Each cheek of a robot's wrist fork has an open bay, one with a running belt and one with a cable loop, and this part closes either of them against splashes and knocks (IP54). From the wrist's cross axis and the cheek's flat face: the cheek is 106 mm high, round in front with a 53 mm radius, and ends 176 mm behind with 34 mm corners; the bay's edge runs 12 mm inside that outline. M4 threads lie 140 and 18 mm behind the axis at ±47 mm height, and 36 mm ahead at ±30. The belt's pulleys stand 20.2 mm proud of the face, and a gasket 0.8 mm thick when fitted lies between. Two to a robot make 800 a year.

Cheek and threads are the same above and below the axis, so one symmetrical cover fits both sides and one pattern serves all 800. A356 takes knocks that would dent thin sheet, and sand casting gives the domed form without a costly die.

The cover is 25 mm high with a 4 mm crown. That leaves 21 mm inside, and with the gasket 1.6 mm over the pulleys. The outer edge slopes in by 15 mm toward the top, so that the wrist has no square corner to catch on things.

The rim is 12 mm wide, like the land on the cheek. It seals on its full width and has room for the six 4.5 mm holes. The screw heads sit 10 mm above the rim, which keeps the screws short and brings the 4 mm high heads flush with the sloping side; at 12 mm they would stand over 1 mm out of it. A 9 mm counterbore would leave a lip under 0.5 mm thick outside each head, so a 14 mm end mill, set 2.5 mm farther out than the screw, cuts each seat open to the side. That leaves at least 1 mm round the heads and 2 mm of wall toward the bay. The edges of the seats are then broken by 0.4 mm by hand, which the model doesn't show. Only the rim, the holes and the seats are machined.

The model, in build123d:

```python
"""Wrist cover. The wrist's cross axis is at x = 650, y = 0, and x points ahead; the rim lies on z = 0, a gasket's 0.8 mm off the cheek's face, with the crown up."""

import math
from functools import cache
from typing import NamedTuple
from build123d import *
from build123d.topology import topo_explore_connected_faces

FOREARM_LENGTH = 650  # x of the wrist's cross axis
STOCK = 3  # usual on cast faces that are machined; this cover's rim has 2
LEAD = 0.5  # lead-in chamfer of seats and spigots
EDGE = 0.4  # break of the edges round milled faces
PITCH = {3: 0.5, 4: 0.7, 5: 0.8, 6: 1, 8: 1.25, 10: 1.5, 12: 1.75, 16: 1.5, 25: 1.5, 32: 1.5}
CLEARANCE = {3: 3.4, 4: 4.5, 5: 5.5, 6: 6.6, 8: 9, 10: 11, 12: 13.5}
DRILL_POINT = 140


def top(z, x=0, y=0):
    return Plane((x, y, z), (1, 0, 0), (0, 0, 1))


def under(z, x=0, y=0):
    return Plane((x, y, z), (1, 0, 0), (0, 0, -1))


def near(y, x=0, z=0):
    return Plane((x, y, z), (1, 0, 0), (0, -1, 0))


def polar(radius, angle):
    return radius * math.cos(math.radians(angle)), radius * math.sin(math.radians(angle))


def outline(points):
    """A face through corners (u, v) or (u, v, radius)."""
    clockwise = sum(a[0] * b[1] - a[1] * b[0] for a, b in zip(points, [*points[1:], points[0]])) < 0
    face = Face(Wire.make_polygon([p[:2] for p in (points[::-1] if clockwise else points)]))
    for u, v, radius in (p for p in points if len(p) == 3):
        face = face.fillet_2d(radius, [face.vertices().sort_by_distance((u, v, 0))[0]])
    return face


def half_section(profile):
    """A sketch of (radius, height) corners."""
    return Plane.XZ.location * outline(profile)


def turned(profile, face=Plane.XY):
    """A half section, revolved about the face's normal."""
    return face.location * Solid.revolve(half_section(profile), 360, Axis.Z)


def prism(shape, low, high, face=Plane.XY):
    return face.location * Pos(0, 0, low) * Solid.extrude(shape, (0, 0, high - low))


def slab(x0, x1, y0, y1, z0, z1):
    return Solid.make_box(x1 - x0, y1 - y0, z1 - z0, Plane((x0, y0, z0)))


class Flat(NamedTuple):
    """A face milled flat over w x h; land: the part of w beyond which both ends are bevelled."""
    face: Plane
    w: float
    h: float
    stock: float = STOCK + 1
    land: float = 0

    def solids(self):
        bevels = [outline([(way * self.land / 2, 0), (way * (self.land / 2 + self.stock), 0), (way * (self.land / 2 + self.stock), -self.stock)]) for way in (-1, 1) if self.land]
        cuts = [slab(-self.w / 2, self.w / 2, -self.h / 2, self.h / 2, 0, self.stock), *(prism(bevel, -self.h / 2, self.h / 2, near(0)) for bevel in bevels)]
        return [self.face.location * cut for cut in cuts]


class Seat(NamedTuple):
    """A round seat with a flat floor; cored: the hole that is there before. One with a lead-in is a fit."""
    face: Plane
    d: float
    depth: float
    cored: float = 0
    lead: float = LEAD

    def solids(self):
        r = self.d / 2
        mouth = [(r, -self.lead), (r + self.lead, 0)] if self.lead else [(r, 0)]
        return [turned([(0, -self.depth), (r, -self.depth), *mouth, (0, 0)], self.face)]


class Holes(NamedTuple):
    """Drilled holes; thread: the depth that is tapped to d; fit: the depth that is reamed to d; sink: the break of the mouth."""
    face: Plane
    spots: list
    d: float
    depth: float
    thread: float = 0
    fit: float = 0
    flat: bool = False
    sink: float = 0

    @property
    def drill(self):
        return round(self.d - PITCH[self.d] + 0.01, 1) if self.thread else self.d - 0.2 if self.fit else self.d

    def solids(self):
        r, full = self.drill / 2, self.thread or self.fit
        point = 0 if self.flat or self.drill > 25 else r / math.tan(math.radians(DRILL_POINT / 2))
        mouth = [(r, -full), (self.d / 2, -full)] if full else []
        mouth += [(self.d / 2, -self.sink)] if self.sink else []
        hole = turned([(0, -self.depth - point), (r, -self.depth), *mouth, (self.d / 2 + self.sink, 0), (0, 0)])
        return [self.face.location * Pos(*spot) * hole for spot in self.spots]


class Rim(NamedTuple):
    """The square edges round a face and its larger openings, broken by a chamfer mill."""
    face: Plane
    outside: bool = True

    def lands(self, part):
        return [land for land in part.faces().filter_by(GeomType.PLANE) if land.normal_at().dot(self.face.z_dir) > 0.9999 and self.face.contains(land.center(), 0.001)]

    def edges(self, part):
        up, found = self.face.z_dir, []
        for land in self.lands(part):
            square = lambda edge: abs(neighbour(part, land, edge).normal_at(edge @ 0.5).dot(up)) < 0.5 and not part.is_inside(edge @ 0.5 + up * 0.2, 0.1)
            found += [edge for wire in land.inner_wires() if wire.length > 35 and all(map(square, wire.edges())) for edge in wire.edges()]
            found += filter(square, land.outer_wire().edges()) if self.outside else []
        return found


class Lip(NamedTuple):
    """The edge where a round seat breaks through a sloping skin, broken by a chamfer mill."""
    face: Plane
    d: float

    def edges(self, part):
        on_wall = lambda point: abs(math.hypot(point.X, point.Y) - self.d / 2) < 0.02 and point.Z > 0
        return [edge for edge in part.edges().filter_by(GeomType.BSPLINE) if edge.length > self.d / 4 and all(on_wall(self.face.to_local_coords(edge @ t)) for t in (0.2, 0.5, 0.8))]


def neighbour(part, face, edge):
    """The face on the other side of an edge."""
    return next(other for other in map(Face, topo_explore_connected_faces(edge, part)) if not other.is_same(face))


def clear(face, spots, size, depth):
    return Holes(face, spots, CLEARANCE[size], depth + 1)


def machine(cuts):
    """Takes the features off the part that is being built."""
    for cut in cuts:
        if isinstance(cut, (Rim, Lip)):
            chamfer(cut.edges(solid()), EDGE)
        else:
            add(cut.solids(), mode=Mode.SUBTRACT)


FORK_R = 53
FORK_BACK = 474
FORK_CORNER = 34
BAY_R = 41

def cover_spots(reach):
    """Six spots round the cheek, so far out from its middle line or the cross axis."""
    return [(x, z) for x in (510, 632) for z in (-reach, reach)] + [(FOREARM_LENGTH + polar(reach, a)[0], polar(reach, a)[1]) for a in (-40, 40)]


COVER_SPOTS = cover_spots(47)


def fork_outline(inset=0):
    r, corner, x0 = FORK_R - inset, FORK_CORNER - inset, FORK_BACK + inset
    with BuildSketch() as side:
        add(outline([(x0, -r, corner), (FOREARM_LENGTH, -r), (FOREARM_LENGTH, r), (x0, r, corner)]))
        with Locations((FOREARM_LENGTH, 0)):
            Circle(r)
    return side.sketch.face()


COVER_WALL = 4
COVER_LEVELS = [(0, 0), (8, 0.3), (14, 2.5), (20, 7), (25, 15)]  # height over the rim, inset
COVER_SEAT = 10  # of its screws, over the rim: the heads end flush with the slope
SEAT_TOOL, SEAT_REACH = 14, 49.5  # the end mill stands farther out than the screws, so that no thin lip stays outside the heads


@cache
def wrist_cover_body():
    with BuildPart() as cover:
        loft([Pos(0, 0, height) * fork_outline(inset) for height, inset in [(-2, 0.1), *COVER_LEVELS]], ruled=True)
    return cover.part


@cache
def wrist_cover_room():
    high, rim = COVER_LEVELS[-1][0] - COVER_WALL, FORK_R - BAY_R
    with BuildPart() as room:
        loft([Pos(0, 0, height) * fork_outline(inset) for height, inset in ((-2, rim), (high - 6, rim + 0.8), (high, rim + 6))], ruled=True)
    return room.part


WRIST_COVER_CUTS = [
    Flat(under(0, 590), 240, 114, 3), Rim(under(0)), clear(under(0), COVER_SPOTS, 4, COVER_SEAT + 1),
    *[Seat(top(COVER_SEAT + 13, *spot), SEAT_TOOL, 13, lead=0) for spot in cover_spots(SEAT_REACH)],  # their edges are broken by 0.4 by hand, not modelled
]


def mouth(r, z, way):
    """Corners of a lead-in at the mouth z of a bore that runs toward way."""
    return [(r + LEAD, z), (r, z + way * LEAD)][::-way]


with BuildPart() as cover:
    add(wrist_cover_body())
    add(wrist_cover_room(), mode=Mode.SUBTRACT)
    machine(WRIST_COVER_CUTS)

result = cover.part
```
